This cover closes the top of a toy quadcopter's guard rings, arms and deck. Origin: craft's centre, in the joint with the lower frame; nose −y, z up, mm.

- Frame rim: rings of radius 30.5 about (±42, ±42); waist x = ±19.5; ends y = −26.5 and 28.
- In each ring the frame has an inner wall, radius 24 to 25.1, up to z = 2.95. Lights outside it reach radius 26.3 and must glow through; they stand between the screws, and behind each screw only their bare strip passes, out to radius 25.45.
- Screws 1.4 x 4 from below, heads at z = −2.2, frame seats at z = −1.2: radius 27.3 in each ring, at 90°, 180° and 270° from the arm; also (±20, ±13.3).
- Frame pegs inside the outer wall, at 135° and 225°, reach z = 1.2.
- Board parts rise to z = 9 within x ±11, y −21 to 24. A canopy 30 wide covers them and passes on a 50 N hand load.
- Straight-pull tool; 100,000 a year.

The lights have to show through, so the shell is injection moulded in translucent ABS with a 1 mm wall.

The frame already has an inner wall in each ring, so the shell adds only a crown and an outer wall there. The crown's underside is at z = 3, 0.05 above the frame's wall, so a hand that presses on a ring soon bears on the frame. A low bead runs round each mouth.

Sixteen bosses reach down to the seats at z = −1.2, where each screw goes 3 mm deep. Webs tie the twelve ring bosses to the outer wall.

A window up to 24 mm wide lets the board's parts stand through the deck. The deck rises in a creased fairing to about 6 mm beside the canopy. The moulding's sprue stub stands on the bridge ahead of the window, where the canopy hides it. Everything opens along z, so the tool needs no slides.

The model, in CadQuery:

```python
"""Upper shell."""

import math
import cadquery as cq

AXIS = 42  # from the middle to each rotor, along x and y
DRAFT = 1.5
SLOPE = math.tan(math.radians(DRAFT))
ROTORS = {"front left": (1, -1), "front right": (-1, -1), "rear right": (-1, 1), "rear left": (1, 1)}
RING_R, BORE_R, RING_H, SHELL_WALL = 30.5, 24, 4, 1
WAIST, WAIST_R = 19.5, 10
DECK_FRONT, DECK_REAR, CORNER_R = -26.5, 28, 2.5
LEAN = 14
KNEE, KNEE_R, SHOULDER, DECK_H = 2.8, 3.6, 17, 5  # the top turns at the knee into a shoulder of that slope
LIP_W, LIP_R, DISH_R = 2.1, 0.6, 36  # the ring's crown, and where the arm has risen to the deck
BEAD_W, BEAD_H = 1.5, 0.45  # round the mouth of each ring
FAIRING = [(-26, 16.2, 2.8, 18, 2.8), (-22, 15.4, 4.8, 20, 3.9), (-15, 14.2, 5.8, 21, 4.1), (-10, 13.5, 6.1, 18.6, 4.5), (-5, 13.5, 6.1, 16, 4.8), (2, 13.5, 5.9, 14.5, 5.3),
           (9.5, 13.1, 6, 15.8, 5), (15, 12.6, 5.9, 19.2, 4.7), (21, 13.4, 5.2, 19.5, 3.9), (26, 15.6, 2.8, 17.5, 2.8)]
WINDOW = [(9.8, -21.8), (12, -12), (12, 5), (9.2, 24.7)]  # under the canopy
WINDOW_R = 2.5
SHELL_SPRUE, SHELL_SPRUE_TOP = (0, -23.2), 6.2  # a stub on the front bridge
PILOT_D = 1.1
BOSS_D = 3
SPIGOT = -1.2
PILOT_TOP = 2.35
RING_SCREW_R, RING_SCREW_ANGLES = 27.3, (90, 180, 270)
DECK_SCREW = (20, 13.3)
SPOKE_LINE = -1.7
HUBS = [cq.Location((sx * AXIS, sy * AXIS, 0), (0, 0, 1), math.degrees(math.atan2(-sy, -sx))) for sx, sy in ROTORS.values()]
RING_SCREWS = [hub * cq.Location((0, 0, 0), (0, 0, 1), angle) * cq.Location((RING_SCREW_R, 0, 0)) for hub in HUBS for angle in RING_SCREW_ANGLES]
DECK_SCREWS = [cq.Location((sx * DECK_SCREW[0], sy * DECK_SCREW[1], 0)) for sx, sy in ROTORS.values()]


def placed(part, places):
    """Copies of a part at the given places."""
    return cq.Compound.makeCompound([part.val().moved(place) for place in places])


def both_sides(half):
    """An outline that is symmetric about x = 0, from its +x half."""
    return [*half, *((-x, y) for x, y in reversed(half) if x)]


def pin(d, low, high, way):
    """A drafted round from low to high, d across at its tip, which points up (1) or down (-1)."""
    root = d / 2 + (high - low) * SLOPE / 2
    return cq.Workplane(obj=cq.Solid.makeCone(*(root, d / 2)[::way], high - low, cq.Vector(0, 0, low)))


def block(x0, x1, y0, y1, root, tip, draft=DRAFT):
    """A rectangle at height root, drawn to height tip with draft."""
    plane = cq.Plane(((x0 + x1) / 2, (y0 + y1) / 2, root), (1, 0, 0), (0, 0, tip - root))
    return cq.Workplane(plane).rect(abs(x1 - x0), abs(y1 - y0)).extrude(abs(tip - root), taper=draft)


def turned(profile):
    """A solid of revolution about z, through (radius, height)."""
    return cq.Workplane("XZ").polyline(profile).close().revolve(360, (0, 0, 0), (0, 1, 0))


def plan(inset):
    """The outline of rings, arms and waist in the seam, as edges that run counterclockwise."""
    edge = inset / math.cos(math.radians(LEAN))
    ring, corner, hollow, waist = RING_R - edge, CORNER_R + edge, WAIST_R + edge, WAIST - edge
    quarters = []
    for way, end in ((-1, DECK_FRONT + edge), (1, DECK_REAR - edge)):
        hub = cq.Vector(AXIS, way * AXIS, 0)
        first = cq.Vector(AXIS - math.sqrt((ring + corner) ** 2 - (AXIS - abs(end) - corner) ** 2), end + way * corner, 0)
        last = cq.Vector(waist + hollow, way * (AXIS - math.sqrt((ring + hollow) ** 2 - (AXIS - waist - hollow) ** 2)), 0)
        near = hub + (first - hub).normalized() * ring
        far = hub + (last - hub).normalized() * ring
        quarters.append([(first.x, end), (near.x, near.y), (far.x, far.y), (waist, last.y)])
    front, rear = quarters
    points = [cq.Vector(x, y, 0) for x, y in both_sides([*front, *reversed(rear)])]
    edges = []
    for k in range(0, len(points), 4):  # a line, then three arcs
        edges.append(cq.Edge.makeLine(points[k - 1], points[k]))
        for point in points[k + 1:k + 4]:
            edges.append(cq.Edge.makeTangentArc(edges[-1].endPoint(), edges[-1].tangentAt(1), point))
    return edges


def edge_swept(inset, profile):
    """The plan closed by a profile (in from the edge, up) that runs all round it: lines between points, an arc through three."""
    faces = []
    low, high = profile[0][0][1], profile[-1][-1][1]
    for edge in plan(inset):
        start, along = edge.startPoint(), edge.tangentAt(0)
        inward = cq.Vector(-along.y, along.x, 0)
        curves = []
        for run in profile:
            points = [start + inward * a + cq.Vector(0, 0, z) for a, z in run]
            curves.append(cq.Edge.makeThreePointArc(*points) if len(run) == 3 else cq.Edge.makeLine(*points))
        chord = cq.Edge.makeLine(curves[-1].endPoint(), curves[0].startPoint())
        section = cq.Face.makeFromWires(cq.Wire.assembleEdges([*curves, chord]))
        if edge.geomType() == "LINE":
            rail = cq.Solid.extrudeLinear(section, edge.endPoint() - start)
        else:
            center = edge.arcCenter()
            axis = (start - center).cross(along)
            rail = cq.Solid.revolve(section, math.degrees(edge.Length() / edge.radius()), center, center + axis)
        # the ends and the chord's face span the full height, the outer faces only a part of it
        faces += [face for face in rail.Faces() if face.BoundingBox().zlen < high - low - 0.1]
    caps = []
    for z in (low, high):
        rim = [e for face in faces for e in face.Edges() if all(abs(p.z - z) < 1e-6 for p in (e.startPoint(), e.endPoint()))]
        caps.append(cq.Face.makeFromWires(cq.Wire.combine(rim, 1e-5)[0]))
    return cq.Workplane(obj=cq.Solid.makeSolid(cq.Shell.makeShell([*faces, *caps])).fix())


def edge_profile(inset, knee, radius, slope, top):
    """Up from the seam at LEAN, round the knee, then in at slope to the height top."""
    lean, rise = math.radians(LEAN), math.radians(slope)
    reach = radius * math.tan((math.pi / 2 - lean - rise) / 2)
    a = knee * math.tan(lean) - reach * math.sin(lean) + radius * math.cos(lean) - inset / math.cos(lean)
    z = knee - reach * math.cos(lean) - radius * math.sin(lean)
    arc = [(a - (radius - inset) * math.cos(t), z + (radius - inset) * math.sin(t)) for t in (lean, (lean + math.pi / 2 - rise) / 2, math.pi / 2 - rise)]
    return [[(0, 0), arc[0]], arc, [arc[-1], (arc[-1][0] + (top - inset - arc[-1][1]) / math.tan(rise), top - inset)]]


def bore_r(z):
    """The radius of a ring's opening at height z. It widens upward from z = -1.7, where the frame's opening is narrowest."""
    return BORE_R + (z - SPOKE_LINE) * SLOPE * 2 / 3


def fairing(inset):
    """Along the +x flank. Its sides fall away from the two creases, into the deck."""
    sections = []
    for y, x0, z0, x1, z1 in even(FAIRING, 18):
        x0, x1, z0, z1 = x0 - 0.1 * inset, x1 - 0.5 * inset, z0 - 1.25 * inset, z1 - 1.1 * inset
        corners = ((x0 - 2.6, z0 - 1.6), (x0, z0), (x1, z1), (x1 + 1.4, z1 - 2), (x0 - 1, 0.5 - 2 * inset))
        sections.append(cq.Wire.makePolygon([cq.Vector(x, y, z) for x, z in corners], close=True))
    return cq.Workplane(obj=cq.Solid.makeLoft(sections))


def deck(inset=0):
    """Ring tops, arms and deck as one solid; inset gives the room inside, which is open to each ring's bore."""
    crown = RING_H - inset
    throat = [(0, crown)] if inset else [(0, -1), (bore_r(-1), -1), (bore_r(crown), crown)]
    dish = turned([*throat, (BORE_R + LIP_W, crown), (DISH_R + 2, DECK_H - inset + 0.2), (0, DECK_H + 1)])
    flank = fairing(inset)
    return (
        edge_swept(inset, edge_profile(inset, KNEE, KNEE_R, SHOULDER, DECK_H))
        .cut(placed(dish, HUBS))
        .union(flank)
        .union(flank.mirror("YZ"))
    )


def even(rows, count):
    """Rows at even steps, on curves through the given ones that never overshoot."""
    steps = [math.hypot(b[0] - a[0], b[1] - a[1]) for a, b in zip(rows, rows[1:])]
    rates = [[(v - u) / h for u, v in zip(a, b)] for a, b, h in zip(rows, rows[1:], steps)]
    slopes = [rates[0], *([2 * p * q / (p + q) if p * q > 0 else 0 for p, q in zip(a, b)] for a, b in zip(rates, rates[1:])), rates[-1]]
    starts, out = [sum(steps[:k]) for k in range(len(steps) + 1)], []
    for s in (i * starts[-1] / (count - 1) for i in range(count)):
        k = max(j for j in range(len(steps)) if starts[j] <= s)
        t, h = (s - starts[k]) / steps[k], steps[k]
        out.append([(1 + 2 * t) * (1 - t) ** 2 * a + t * (1 - t) ** 2 * h * p + t * t * (3 - 2 * t) * b + t * t * (t - 1) * h * q for a, b, p, q in zip(rows[k], rows[k + 1], slopes[k], slopes[k + 1])])
    return out


def boss(top):
    """A screw boss that hangs from a cover, through the seam, into its seat in the frame."""
    return pin(BOSS_D - 0.1, SPIGOT, top, -1).faces("<Z").edges().chamfer(0.2)


def pilot(depth=PILOT_TOP - SPIGOT):
    """A screw's pilot hole, up from z = 0, with its lead-in."""
    r = PILOT_D / 2
    return turned([(0, -0.1), (r + 0.25, -0.1), (r + 0.01, 0.25), (r - 0.01, depth), (0, depth)])


def shell_skin():
    low, high = RING_H - 0.5, RING_H + BEAD_H
    corners = [(bore_r(low), low), (BORE_R + BEAD_W + 0.5, low), (BORE_R + BEAD_W, high), (bore_r(high), high)]
    profile = cq.Sketch().polygon([*corners, corners[0]]).vertices(">Y").fillet(LIP_R)
    bead = cq.Workplane("XZ").placeSketch(profile).revolve(360, (0, 0, 0), (0, 1, 0))

    outline = both_sides(WINDOW)
    window = cq.Sketch().polygon([*outline, outline[0]]).vertices().fillet(WINDOW_R)
    opening = cq.Workplane("XY", origin=(0, 0, 1)).placeSketch(window).extrude(DECK_H + 2)

    sprue = pin(2.4, 1, SHELL_SPRUE_TOP, 1).translate((*SHELL_SPRUE, 0))
    return deck().union(placed(bead, HUBS)).cut(opening).union(sprue)


def shell_bosses():
    """Sixteen bosses; a web ties each of those in the rings to the outer wall."""
    web = block(0, 2.6, -0.6, 0.6, RING_H, 0.3)
    hole = pilot().translate((0, 0, SPIGOT))
    ring_boss = boss(RING_H + 1).union(web).cut(hole)
    deck_boss = boss(RING_H + 1).cut(hole)
    return placed(ring_boss, RING_SCREWS), placed(deck_boss, DECK_SCREWS)


def shell_hollow():
    """All that the inside of the upper shell leaves free."""
    ring_bosses, deck_bosses = shell_bosses()
    return (
        cq.Workplane()
        .box(180, 180, 16)
        .translate((0, 0, -8))
        .union(deck(SHELL_WALL))
        .cut(ring_bosses)
        .cut(deck_bosses)
    )


def make_upper_shell():
    spigot = cq.Workplane().circle(BOSS_D / 2 + 0.3).extrude(-2)
    return shell_skin().union(placed(spigot, RING_SCREWS + DECK_SCREWS)).cut(shell_hollow())


result = make_upper_shell()
```
